The drive wheels of a 165 kg indoor robot need a tread that grips, rolls easily and survives floor joints.

- It sits on an aluminium rim of 101 mm diameter and 32 mm width. A knurled rib, 112 mm across and 19 mm wide, stands in the middle of the rim.
- The axle runs 62.5 mm above the floor.
- Each wheel bears 300 N at up to 1.5 m/s and turns on the spot many times an hour.
- Peak torque is 20 N m, in both directions.
- Friction of at least 0.4 on dusty concrete; no black marks.
- 5 to 40 °C, dry.
- Worn wheels are exchanged with their rims, 600 new ones a year.

Turning on the spot scrubs the tread, so wear decides the material: polyurethane (TPU) of 85 Shore A, which also leaves no black marks. Friction on dusty floors remains to be measured.

It is moulded straight onto the primed rim and flows round the rib. The rib then holds it sideways, and no separate tyre has to be stretched on. Peak torque puts 20 / 0.056 = 357 N on the rib's 6,700 mm², only 0.05 MPa of shear.

The outside is 125 mm, twice the axle's height. That leaves 6.5 mm of polyurethane over the rib and 12 mm beside it. The 5 mm radii on both edges keep them from tearing as the wheel pivots, and leave a flat tread 22 mm wide.

The part in build123d (millimetres):

```python
"""Tyre. Z is the axle and points outboard; z = 0 is the rim's seat on the wheel hub, RIM_SEAT outboard of the tread's middle."""

from build123d import *

WHEEL_D, WHEEL_WIDE, TREAD_EDGE, RIM_D = 125, 32, 5, 101
RIM_SEAT = 3.5
TREAD_WALL = 6.5  # the tread is moulded round a knurled rib of the rim
CUT = Mode.SUBTRACT


def rods(d, start, end, points=((0, 0),), plane=Plane.XY, mode=Mode.ADD):
    """Cylinders square to a plane, from start to end along its normal."""
    with Locations(*[plane.location * Pos(*p, (start + end) / 2) for p in points]):
        Cylinder(d / 2, abs(end - start), mode=mode)


def holes(d, start, end, points=((0, 0),), plane=Plane.XY):
    rods(d, start, end, points, plane, CUT)


RIM_IN, RIM_OUT = -WHEEL_WIDE / 2 - RIM_SEAT, WHEEL_WIDE / 2 - RIM_SEAT
RIM_RIB_D = WHEEL_D - 2 * TREAD_WALL

with BuildPart() as p:
    rods(WHEEL_D, RIM_IN, RIM_OUT)
    fillet(p.edges().filter_by(GeomType.CIRCLE), TREAD_EDGE)
    holes(RIM_D, RIM_IN, RIM_OUT)
    holes(RIM_RIB_D, RIM_IN + TREAD_WALL, RIM_OUT - TREAD_WALL)

result = p.part
```
